On a reel's side plate, this housing carries the drag lever's scale and the hub cover, and guides two controls. Datum: the lever's axis and the plate's face. It passes a 32.2 mm boss on the axis and, 27 mm out at -64 degrees, a 3 mm high bearing flange, 28 mm across with 18 mm flats. The scale plate lies 9 mm up on M4 screws at 36.8 mm/17°, 31 mm/100° and 36.8 mm/215°. The cover, 58 mm across, lies 17 mm up, centred 11.5 mm out at -64°, with three M4 screws 22.3 mm from its centre at -6°, -122° and 185°. The lever, 13.8 to 16.8 mm up, must stop at -2° and 138.5°, also under 100 N at 52 mm radius. A sprung button, 13 mm wide, slides 4.3 mm radially at 39°. A clicker switch swings 24° near 167°, between 27.3 and 39.5 mm radius, with its tab outside. The clicker's pin comes up through a guide 8.4 mm across and 1.6 mm high, 31 mm out at 167°. Salt spray; 4,000 a year.

So many guides, stops and pillars at different heights call for a moulding, and 4,000 a year carries the tool. I use PBT-GF30, stiff and little affected by water, painted gold.

A floor 1.8 mm thick carries an outer wall of 41.7 mm radius up to the scale plate, and an inner wall up to the cover. Both are about 2 mm thick with 1 degree of draft. Screws run through hollow pillars, so their clamping doesn't bend the walls.

The lever leaves through a slot in the inner wall, whose ends are its stops. At 138.5 degrees the wall pushes back on a lever of only about 16.5 mm: 100 x 52 / 16.5 = 315 N, or about 53 MPa on 2 x 3 mm of edge.

Two rails guide the button. A peg inside it stops it going out, and a rib behind stops it going in. A curved rib guides the switch. Slot, button opening and tab opening are all open at the top, so the tool needs no side cores.

CAD program (CadQuery, mm):

```python
"""Quadrant base. The lever's axis is z, and the plate's face lies at z = 20.5; angles count from x."""

from math import cos, radians, sin, tan
import cadquery as cq


def polar(r, angle, about=(0, 0)):
    return about[0] + r * cos(radians(angle)), about[1] + r * sin(radians(angle))


FACE = 20.5
BOSS_R = 16.1
MODULE = 1
HIGH = (11, 43)
CENTRES, DRIVE_ANGLE = MODULE * sum(HIGH) / 2, -64
CRANK_AT = polar(CENTRES, DRIVE_ANGLE)
SLEEVE_FLATS = 18
SLEEVE_FLANGE = 28
FREE = 138.5
FULL = -2
BASE_R, BASE_FLOOR, WALL, DRAFT = 41.7, FACE + 1.8, 2, 1
HUB_AT, HUB_R, HUB_LIP = polar(11.5, DRIVE_ANGLE), 29.5, 34
QUADRANT_Z = (29.5, 31)
COVER_Z = (37.5, 39)
QUADRANT_SCREWS = [polar(36.8, 17), polar(31, 100), polar(36.8, 215)]
COVER_SCREWS = [polar(22.3, a, HUB_AT) for a in (-6, -122, 185)]
LEVER_L = 52
LEVER_W = (17, 10.5)
STRIKE_ANGLE, STRIKE_X, STRIKE_W, STRIKE_STROKE, STRIKE_PEG = 39, (31.5, 46), 13, 4.3, (33, 35)
CLICK_ANGLE = 167
CLICK_R = 31
CLICK_AT = polar(CLICK_R, CLICK_ANGLE)
SWITCH_R = (27.3, 39.5)
SWITCH_ARC = (-28, 33)
SWITCH_SWING = 24
SWITCH_TAB = (24, 30)
SILL = BASE_FLOOR + 2


def turn(body, angle):
    return body.rotate((0, 0, 0), (0, 0, 1), angle)


def cones(r_low, r_high, levels, places=((0, 0),)):
    cone = cq.Solid.makeCone(r_low, r_high, levels[1] - levels[0])
    return (
        cq.Workplane(origin=(0, 0, levels[0]))
        .pushPoints(places)
        .eachpoint(lambda loc: cone.moved(loc), True)
    )


def block(xs, ys, zs, angle=0):
    box = cq.Workplane().box(xs[1] - xs[0], ys[1] - ys[0], zs[1] - zs[0], centered=False)
    return turn(box.translate((xs[0], ys[0], zs[0])), angle)


def both(size):
    return -size / 2, size / 2


# floor and drafted outer wall
base = cq.Workplane(origin=(0, 0, FACE)).circle(BASE_R).extrude(BASE_FLOOR - FACE)
lean = (QUADRANT_Z[0] - BASE_FLOOR) * tan(radians(DRAFT))
wall_z = (BASE_FLOOR, QUADRANT_Z[0])
wall = cones(BASE_R, BASE_R - lean, wall_z).cut(cones(BASE_R - WALL, BASE_R - WALL + lean, wall_z))
base = base.union(wall)

# hub
lean = (COVER_Z[0] - BASE_FLOOR) * tan(radians(DRAFT))
hub_z = (BASE_FLOOR, COVER_Z[0])
hub = cones(HUB_R + lean, HUB_R, hub_z, [HUB_AT]).cut(
    cones(HUB_R - WALL - lean, HUB_R - WALL, hub_z, [HUB_AT])
)

# the lever's slot, whose ends are its stops
swept = [(0, 0), *[polar(60, a) for a in (FULL, (FULL + FREE) / 2, FREE)]]
hub = hub.cut(cq.Workplane(origin=(0, 0, HUB_LIP)).polyline(swept).close().extrude(5))
lever = (
    cq.Workplane(origin=(0, 0, HUB_LIP))
    .polyline([
        (8, -LEVER_W[0] / 2 - 1),
        (LEVER_L - 6, -LEVER_W[1] / 2),
        (LEVER_L - 6, LEVER_W[1] / 2),
        (8, LEVER_W[0] / 2 + 1),
    ])
    .close()
    .extrude(5)
)
for angle in (FULL, FREE):
    hub = hub.cut(turn(lever, angle))
base = base.union(hub)

# screw posts
for places, top in ((QUADRANT_SCREWS, QUADRANT_Z[0]), (COVER_SCREWS, COVER_Z[0])):
    foot = 4 + (top - BASE_FLOOR) * tan(radians(DRAFT / 2))
    base = base.union(cones(foot, 4, (BASE_FLOOR, top), places))

# guides of the strike and the switch
guides = [((STRIKE_X[0] - STRIKE_STROKE - 3, STRIKE_X[0] - STRIKE_STROKE), (-3, 1)), (STRIKE_PEG, both(4)),
          *[((29, 40), (y, y + 1.5)) for y in (STRIKE_W / 2 + 0.15, -STRIKE_W / 2 - 1.65)]]
for xs, ys in guides:
    base = base.union(block(xs, ys, (BASE_FLOOR, BASE_FLOOR + 3), STRIKE_ANGLE))
rib_start = SWITCH_ARC[0] - SWITCH_SWING
rib = (
    cq.Workplane("XZ")
    .moveTo(SWITCH_R[0] - 1.7, BASE_FLOOR)
    .rect(1.5, 3, centered=False)
    .revolve(18 - rib_start, (0, 0), (0, 1))
)
base = base.union(turn(rib, rib_start + CLICK_ANGLE))

# drafted opening for the strike
flare = 8 * tan(radians(DRAFT))
strike_room = (
    cq.Workplane(origin=(BASE_R, 0, BASE_FLOOR))
    .rect(8, STRIKE_W + 0.3)
    .workplane(offset=8)
    .rect(8 + 2 * flare, STRIKE_W + 0.3 + 2 * flare)
    .loft()
)
base = base.cut(turn(strike_room, STRIKE_ANGLE))

# drafted opening for the switch's tab: moving the apex back widens both sides evenly
tab_angles = (SWITCH_TAB[0] - SWITCH_SWING + CLICK_ANGLE, SWITCH_TAB[1] + CLICK_ANGLE)
half_angle = (tab_angles[1] - tab_angles[0]) / 2
apex = polar(-6 * tan(radians(DRAFT)) / sin(radians(half_angle)), sum(tab_angles) / 2)
corners = [
    (BASE_R - 4, tab_angles[0]),
    (BASE_R + 4, tab_angles[0]),
    (BASE_R + 4, tab_angles[1]),
    (BASE_R - 4, tab_angles[1]),
]
tab_room = (
    cq.Workplane(origin=(0, 0, SILL))
    .polyline([polar(r, a) for r, a in corners])
    .close()
    .workplane(offset=6)
    .polyline([polar(r, a, apex) for r, a in corners])
    .close()
    .loft()
)
base = base.cut(tab_room)

# openings in the floor
base = base.cut(cones(BOSS_R + 0.15, BOSS_R + 0.4, (FACE, HUB_LIP)))
sleeve_room = (
    cq.Workplane()
    .circle((SLEEVE_FLANGE + 0.6) / 2)
    .extrude(BASE_FLOOR - FACE)
    .intersect(cq.Workplane().box(2 * SLEEVE_FLANGE, SLEEVE_FLATS + 0.6, 10))
)
base = base.cut(turn(sleeve_room, DRIVE_ANGLE + 90).translate((*CRANK_AT, FACE)))
base = base.cut(cq.Workplane(origin=(*CLICK_AT, FACE)).circle(8.8 / 2).extrude(BASE_FLOOR - FACE))
base = base.cut(cones(2.15, 2.35, (FACE, COVER_Z[0]), QUADRANT_SCREWS + COVER_SCREWS))

result = base
```
